A drone's landing gear is built from carbon tubes of 20 mm diameter, and this piece joins them wherever one tube ends square against another that runs through, at the skids and at the cross-rungs. From the point where the axes cross, the ending tube starts 12 mm up its own axis, and at a skid nothing may reach more than 17 mm to the far side, where the ground is. The hardest landing brings 156 N along the ending tube and 111 N across it at the crossing point; the pieces live outdoors in wet and dirt, and 400 are needed a year.

Two crossed bores with a clamp on one of them would take several set-ups to machine. Printed in PA12 powder, the shape needs no tool, and the loads are small enough for nylon.

The through tube is bonded in a 20.25 mm bore, in a barrel 28 mm long and 26 mm across. That stays 13 mm from the axis, inside the 17 allowed.

The ending tube goes 23 mm deep into a 20.1 mm bore and stops on a floor almost 2 mm thick. The 111 N side load, about 23 mm from the middle of that grip, makes 2.6 N m. Spread over the socket, this moment and the side load itself come to some 230 N toward the floor and 120 N the other way toward the mouth. The nylon bears 1.7 MPa at most, beside the floor, which is little for it.

A slit and two tapping screws of 2.9 mm close the socket. Bosses 4.5 mm high on the far side of the ear lengthen the thread in the soft material.

CAD program (OpenSCAD, mm):

```openscad
// Tee. Bonded on the tube that runs through it along y; pinches the tube that ends in it along z, which at a skid is bonded too.

$fn = 96;

LEG_D = 20;
BOND = 0.25;
SLIT = 1.5;
LEAD_IN = 0.5;
EAR_WIDTH = 9;
EAR_FILLET = 3.2;
EAR_CORNER = 1;
FITTING_D = 25;
TEE_STOP = 12;
TEE_TOP = 35;
TEE_SCREWS = [21, 30];
TEE_SCREW_R = 16;
TEE_EAR_END = TEE_SCREW_R + 4;
TEE_BOSS = [7, 4.5];
eps = 0.01;

// A hole from z = 0 down.
module hole(d, depth) {
    translate([0, 0, -depth]) cylinder(d = d, h = depth + eps);
}

module lead_in(d, size = LEAD_IN) {
    translate([0, 0, -size - eps])
        cylinder(r1 = d / 2 - eps, r2 = d / 2 + size + eps, h = size + 2 * eps);
}

module level(z) {
    translate([0, 0, z]) children();
}

// A face that looks toward +y, with the coordinates (z, x).
module flank(y) {
    translate([0, y, 0]) rotate([-90, -90, 0]) children();
}

// A ring's outside with an ear along x, given by the x of its end.
module eared_ring(d, end, width) {
    offset(r = -EAR_FILLET) offset(delta = EAR_FILLET) {
        circle(d = d);
        translate([end / 2, 0])
            offset(r = EAR_CORNER)
                square([end - 2 * EAR_CORNER, width - 2 * EAR_CORNER], center = true);
    }
}

// A screw's boss, sunk into the ear's flat but flush where the ear's corner rounds away from it.
module boss() {
    difference() {
        translate([0, 0, -TEE_BOSS[1]]) cylinder(d = TEE_BOSS[0], h = TEE_BOSS[1] + eps);
        translate([-TEE_BOSS[0], TEE_EAR_END - EAR_CORNER - TEE_SCREW_R + eps, 0])
            cube([2 * TEE_BOSS[0], TEE_BOSS[0], 1]);
    }
}

module slit(x0, x1, z0, z1) {
    translate([x0, -SLIT / 2, z0]) cube([x1 - x0, SLIT, z1 - z0 + eps]);
}

module pilots() {
    for (z = TEE_SCREWS) translate([z, TEE_SCREW_R, 0]) children();
}

difference() {
    union() {
        difference() {
            linear_extrude(TEE_TOP) eared_ring(FITTING_D, TEE_EAR_END, EAR_WIDTH);
            rotate([90, 0, 0]) linear_extrude(20, center = true)
                polygon([[FITTING_D / 2, -1], [24, -1], [24, 19], [FITTING_D / 2, 8]]);
        }
        rotate([90, 0, 0]) cylinder(r = FITTING_D / 2 + 0.5, h = FITTING_D + 3, center = true);
        flank(-EAR_WIDTH / 2) pilots() boss();
    }
    flank(20) hole(LEG_D + BOND, 40);
    level(TEE_TOP) hole(LEG_D + 0.1, TEE_TOP - TEE_STOP);
    level(TEE_TOP) lead_in(LEG_D + 0.1);
    for (side = [0, 1]) mirror([0, side, 0])
        flank(FITTING_D / 2 + 1.5) lead_in(LEG_D + BOND);
    slit(0, 30, TEE_STOP + 3, TEE_TOP);
    flank(EAR_WIDTH / 2) pilots() {
        hole(2.3, EAR_WIDTH + TEE_BOSS[1] + eps);
        hole(3.2, EAR_WIDTH / 2);
    }
}
```
